- One rail each side joins a spraying drone's two hubs and flanks its tank and battery bay.
- Datum: x from the aircraft's centreline, y from the rail's middle, z from the arm plane. Room: x = 128 to 156.
- Hub plates bear at z = ±25. Vertical M5 bolts: x = 146, y = ±178, ±222, ±300 and −88.
- Stepped bushes, 10 mm outboard and 8.5 mm inboard, cross at z = 14, y = 0, ±135 and ±168. The battery's pin uses −168, the tank's screws 0 and 135; the others shut spare holes.
- Battery guide on the inboard face: M4 at y = −155, z = ±18.
- Rubber nuts for the canopies' screws in the outboard face: 9.5 mm holes, y = ±234, z = 14, rising outward by 3° to stand square to the canopy.
- Two 8 mm and two 3.5 mm cables run inside. Inboard openings, 60 × 30: right rail y = −88 and 269; left rail −88 and −269.
- Bending: 208 N·m at the middle, 180 at y = ±88.
- Outdoors, crop chemicals. 400 a year.

The rail must be a beam and a cable duct at once, so it is a box: 50 × 25 mm 6061-T6 tube with 2 mm walls, 630 mm long, sawn, then drilled and milled in a jig.

The left rail is the right one turned half round. I therefore repeat the holes at plus and minus y and cut openings at −88, 88 and 269. One piece then serves both sides.

Where an opening and a bolt hole coincide, at y = 88, 180 N·m over about 2,640 mm³ gives 68 MPa. The middle, with its bush hole, sees 69 MPa. Both are well within this alloy.

Bolts would crush a hollow tube. The lower wall is opened to 9.2 mm so that a sleeve can enter and bear inside the upper wall. Guide screws pass through 8 mm holes in the outer wall and seat on the inner one, leaving the outside flush. Anodising protects it from spray.

The model, in build123d:

```python
"""Side rail. x = 0 is the rail's middle, 140.5 mm from the aircraft's centreline; +x is the outer side."""

from math import radians, tan
from build123d import *

def tand(a): return tan(radians(a))


UP, DOWN = (Align.CENTER, Align.CENTER, Align.MIN), (Align.CENTER, Align.CENTER, Align.MAX)
BOTH = (1, -1)
CUT = Mode.SUBTRACT
CLEAR = {3: 3.4, 4: 4.5, 5: 5.5, 8: 8.2}
ARM_Z = 580
RAIL_W = 25
RAIL_H = 50
RAIL_WALL = 2
RAIL_L = 630
BAY_X = 128
RAIL_X = BAY_X + RAIL_W / 2
LEG_X, LEG_Y, SOCKET_PITCH = 146, 200, 22
RAIL_BOLTS = (LEG_Y - SOCKET_PITCH, LEG_Y + SOCKET_PITCH, 300)
CRUSH_D = 9.2
LEAD_Y, LEAD_WINDOW, LEAD_WINDOW_R = (88, 269), (60, 30), 8  # windows for the main leads
WINDOW_YS = (-LEAD_Y[0], *LEAD_Y)
BATTERY_PIN_Y, TANK_SCREW_Y, SIDE_HOLE_Z = -168, 135, 14
RAIL_BUSH_D = 10
RAIL_BUSH_SPIGOT = 8.5
RAIL_BUSH_PLAY = 0.1
PIN_HOLES, SCREW_HOLES = (BATTERY_PIN_Y, -BATTERY_PIN_Y), (-TANK_SCREW_Y, 0, TANK_SCREW_Y)  # one rail serves both sides
FOOT_SCREW_Y = -88
CANOPY = [(157, 208), (157, 245), (219, 350), (208, 414), (137, 413), (34, 486.5)]
SHOULDER_Z = 615.5
CANOPY_T = 2.1
CANOPY_DRAFT = 3
SIDE_SCREW_Y = 234
WELL_NUT_D, WELL_FLANGE = 9.5, 3
BATTERY_FRONT = -203
BATTERY_REAR = -107
BATTERY_Y = (BATTERY_FRONT + BATTERY_REAR) / 2
GUIDE_SCREW_Z = 18
GUIDE_HEAD_WAY = 8


def corners(x, y):
    return [(sx * x, sy * y) for sx in BOTH for sy in BOTH]


def along(x, y=0, z=0):
    """A plane whose z runs along +x."""
    return Plane((x, y, z), x_dir=(0, 1, 0), z_dir=(1, 0, 0))


def side_screw(side):
    """The middle of a rear screw's hole on the canopy's outer face, z outward."""
    z = ARM_Z + SIDE_HOLE_Z
    return Pos(side * (CANOPY[0][0] + (SHOULDER_Z - z) * tand(CANOPY_DRAFT)), SIDE_SCREW_Y, z) * Rot(0, side * (90 - CANOPY_DRAFT), 0)


RAIL_NUTS = [Pos(-RAIL_X, y, -ARM_Z) * side_screw(1) * Pos(0, 0, -CANOPY_T - WELL_FLANGE) for y in (0, -2 * SIDE_SCREW_Y)]  # on a rail, square to the canopy
RAIL_BUSHES = [along(RAIL_W / 2, y, SIDE_HOLE_Z).location for y in PIN_HOLES + SCREW_HOLES]


def box_tube(length):
    with BuildPart(mode=Mode.PRIVATE) as tube:
        with BuildSketch(Plane.XZ):
            Rectangle(RAIL_W, RAIL_H)
            Rectangle(RAIL_W - 2 * RAIL_WALL, RAIL_H - 2 * RAIL_WALL, mode=CUT)
        extrude(amount=length / 2, both=True)
    return tube.part


with BuildPart() as rail:
    add(box_tube(RAIL_L))
    with Locations(*[(LEG_X - RAIL_X, s * y) for y in (*RAIL_BOLTS, FOOT_SCREW_Y) for s in BOTH]):
        Cylinder(CLEAR[5] / 2, RAIL_H, mode=CUT)
        Cylinder(CRUSH_D / 2, RAIL_H, align=DOWN, mode=CUT)
    with Locations(*[along(0, y, z) for y, z in corners(BATTERY_Y, GUIDE_SCREW_Z)]):
        Cylinder(CLEAR[4] / 2, RAIL_W, mode=CUT)
        Cylinder(GUIDE_HEAD_WAY / 2, RAIL_W, align=UP, mode=CUT)
    with Locations(*RAIL_BUSHES):
        Cylinder((RAIL_BUSH_SPIGOT + RAIL_BUSH_PLAY) / 2, RAIL_W, align=DOWN, mode=CUT)
        Cylinder((RAIL_BUSH_D + RAIL_BUSH_PLAY) / 2, RAIL_W / 2, align=DOWN, mode=CUT)
    with Locations(*RAIL_NUTS):
        Cylinder(WELL_NUT_D / 2, 4 * RAIL_WALL, mode=CUT)
    with BuildSketch(along(0)):
        with Locations(*[(y, 0) for y in WINDOW_YS]):
            RectangleRounded(*LEAD_WINDOW, LEAD_WINDOW_R)
    extrude(amount=-RAIL_W, mode=CUT)

result = rail.part
```
